- Upper web of the middle arm of a demolition machine; with two side plates and a lower web it forms a box.
- Datum: the arm's rear pivot; u along the arm, v up. The front pivot is at u = 1,450.
- The side plates' inner faces are 150 mm apart, and their upper edges lie at about v = 60 to 66.
- The lower web begins at u = 155; behind that the box is open below for the hoses. Its underside is at v = −50. In front it slopes up and meets this part's underside at u = 1,340, v = 50.
- At the tail, a 10 mm rib centred on v = 53 ends at u = 18.
- The next arm swings in between the side plates, back to u = 1,387.
- A hose shield is bolted on with two M8 screws at u = 295 and 375, which go into weld nuts on this part's underside.
- Twist up to 6 kN m when the tool is levered sideways.
- 100 a year.

A closed box carries twist best, so this web runs without a break from the tail rib to past the lower web: u = 18 to 1,360. That leaves 20 mm beyond the seam for its weld, and 27 mm to the next arm.

The box encloses about 160 × 98 mm. In 6 mm plate the shear is 6 × 10⁶ / (2 × 15,700 × 6) = 32 MPa.

That holds from u = 155 to 1,215, where the lower web turns up. Behind u = 155 the side plates take the twist to the pivot by bending, one up and one down with 6,000 / 0.16 = 37,500 N. At u = 155 that makes 5.8 kN m in a plate 10 mm thick and about 154 mm deep, or 147 MPa, which S355 bears. In front the box tapers off, and the side plates take the same forces to the front pivot. Even with no help from the taper that makes 37,500 × 0.235 = 8.8 kN m at u = 1,215, where they are about 132 mm deep: 303 MPa, still under the 355 MPa at which S355 yields.

It is a flat strip of S355, 150 mm wide, that drops between the side plates. Its top face is at v = 56, so their edges stand 4 to 10 mm proud and form a corner for a fillet weld along the whole length.

Two 9 mm holes on the centreline take the shield's screws. Their M8 nuts are welded on underneath before the box is closed. Laser cutting makes outline and holes in one go, and nothing needs bending.

CAD program (CadQuery, mm):

```python
"""Arm 2 top. x is u, y runs across the arm, and z = 0 is the underside, at v = 50."""

import math
import cadquery as cq

ARM2_TAIL = (-79, 33)
LARGE_BOSS_D = 76
BOSS_WEB = 62
BOSS_WEB_T = 10
ARM2_HALF = 85
SIDE_T = 10
WEB_T = 6
ARM2_TOP = 56
SHIELD_US = (295, 375)
CLEAR = {3: 3.4, 4: 4.5, 5: 5.5, 6: 6.6, 8: 9, 10: 11, 12: 13.5, 16: 17.5, 20: 22}

ARM2_IN = ARM2_HALF - SIDE_T
TAIL_WEB_V = ARM2_TOP - WEB_T / 2
TAIL_WEB_U = ARM2_TAIL[0] + math.sqrt((LARGE_BOSS_D / 2) ** 2 - (TAIL_WEB_V - BOSS_WEB_T / 2 - ARM2_TAIL[1]) ** 2)

x0, x1 = TAIL_WEB_U + BOSS_WEB, 1360

result = (
    cq.Workplane("XY")
    .moveTo((x0 + x1) / 2, 0)
    .rect(x1 - x0, 2 * ARM2_IN)
    .pushPoints([(u, 0) for u in SHIELD_US])
    .circle(CLEAR[8] / 2)
    .extrude(WEB_T)
)
```
